- This upright shaft carries the arm that sweeps a dressing cutter under a grinding wheel. It swings 45 degrees, and is raised by up to 108 mm as the wheel wears.
- Datum: the top of its bearing, a 32 mm bore, 360 mm long. The bore's lower mouth opens at 20 degrees over 3 mm; the shaft enters there.
- The arm, with a 20 mm bore and a 5 mm pin hole across it at mid-height, square to the arm's length, sits 496 to 522 mm below the datum at the lowest setting. The cutter is 125 mm out.
- On the bearing stands a hub with a 30.1 mm bore. In it, 17 mm up, an 8 mm round dog, on the side away from the cutter, reaches to 11.3 mm from the axis; it swings the shaft and limits its lift.
- An M30 x 1.5 nut, 24 to 84 mm up, raises the shaft.
- The head's top face is 245 mm up.
- Hand torque: 5.6 N m.
- Slurry must stay out, and the arm must stay where it is parked.
- 60 a year.

The shaft has to swing and rise independently. A keyway 8 mm wide lets the dog turn it at any height. It is 116 mm long, the 108 mm of lift plus the dog's own 8 mm, so its ends stop the travel.

The keyway is cut through an M30 x 1.5 thread, on which one turn of the nut lifts the cutter by 1.5 mm. The thread is smaller than the 32 mm bore and passes up through it. The plain part ends 111 mm below the datum, so when raised it stops 3 mm short of the hub. The top end then stays 2 mm below the head's top face.

At the lowest setting, the ground shaft is guided over 243 mm with 0.04 mm of play. That tilts the cutter, 125 mm out, by only 0.02 mm.

A 32 x 3 mm O-ring round the shaft is squeezed by 0.5 mm. Its friction holds the parked arm. It keeps slurry out only above itself, and in a groove in the shaft it would rise with the shaft, from 10 mm above the bore's mouth to 118 mm, and leave that much of the bearing open to slurry. So its groove belongs in the bore, 8 to 12 mm above the mouth and 37 mm across. The head's designer is asked for it, and must agree before the shaft is made: without it, nothing keeps the slurry out or the arm parked. The shaft is plain there at every height, and the upper edge of its plain part is tapered at 20 degrees over 3 mm, to enter the ring. The thread goes through the ring first, with 0.5 mm to spare all round. The arm is pinned on a 20 mm spigot. The shaft is turned from C45.

The model, in FreeCAD:

```python
"""Dresser shaft, at its lowest setting. Heights count from the machine's sole: the datum, the top of the bearing, is at z = 1480."""

import FreeCAD as App
import Part
from FreeCAD import Vector

RUN = 0.04
WHEEL_Z = 994
DRESSER_Z = (1120, 1480)
WHEEL_WEAR = 108
DRESSER_THREAD, DRESSER_DOG, DRESSER_LEVER = (DRESSER_Z[1] - WHEEL_WEAR, 1615), (8, 11.3, 16), 17
SEAL_LEAD = (3, 1.09)  # length and depth of the taper that enters the O-ring: 20 degrees
RIGHT = Vector(1, 0, 0)
BACK = Vector(0, 1, 0)
KEYS = {6: (6, 3.5, 2.8), 8: (7, 4, 3.3), 10: (8, 5, 3.3), 12: (8, 5, 3.3), 18: (11, 7, 4.4)}  # DIN 6885 by width: height, depth in shaft, in hub


def turned(profile):
    """Revolves (r, z) about z."""
    points = [Vector(r, 0, z) for r, z in profile]
    face = Part.Face(Part.makePolygon(points + points[:1]))
    return face.revolve(Vector(0, 0, 0), Vector(0, 0, 1), 360)


def stepped(start, *steps, edge):
    """A shaft along z from start; each step is (diameter, the z where it ends). Its free ends are chamfered."""
    points, z = [], start
    for d, end in steps:
        points, z = points + [(d / 2, z), (d / 2, end)], end
    r0, r1 = points[0][0], points[-1][0]
    return turned([(0, start), (r0 - edge, start), (r0, start + edge), *points[1:-1], (r1, z - edge), (r1 - edge, z), (0, z)])


def keyseat(d, width, middle, length):
    """A shaft's keyseat, toward +x."""
    height, depth, _ = KEYS[width]
    x, r = d / 2 - depth, width / 2
    low, high = middle - length / 2, middle + length / 2
    slot = Part.Wire([
        Part.LineSegment(Vector(x, r, low + r), Vector(x, r, high - r)).toShape(),
        Part.Arc(Vector(x, r, high - r), Vector(x, 0, high), Vector(x, -r, high - r)).toShape(),
        Part.LineSegment(Vector(x, -r, high - r), Vector(x, -r, low + r)).toShape(),
        Part.Arc(Vector(x, -r, low + r), Vector(x, 0, low), Vector(x, r, low + r)).toShape(),
    ])
    return Part.Face(slot).extrude(RIGHT * height)


low, top = DRESSER_THREAD
# M30 x 1.5: the nut draws it up as the wheel wears; an O-ring in the head's bore keeps the arm parked, and the slurry out of the bore above it
shaft = stepped(WHEEL_Z - 36, (20 - RUN, WHEEL_Z - 10), (32 - RUN, low - 3), (27.7, low), (30, top), edge=1)
plain, (length, depth) = (32 - RUN) / 2, SEAL_LEAD
shaft = shaft.cut(turned([(plain - depth, low - 3), (plain + depth, low - 3 - 2 * length), (plain + depth, low - 3)]))  # tapers the plain part's upper edge
shaft = shaft.cut(Part.makeCylinder(5 / 2, 20, Vector(0, -10, WHEEL_Z - 23), BACK))
shaft = shaft.cut(keyseat(30, DRESSER_DOG[0], DRESSER_Z[1] + DRESSER_LEVER - WHEEL_WEAR / 2, WHEEL_WEAR + DRESSER_DOG[0]))  # the lever's dog swings it at any height

result = shaft
Part.show(result)
```
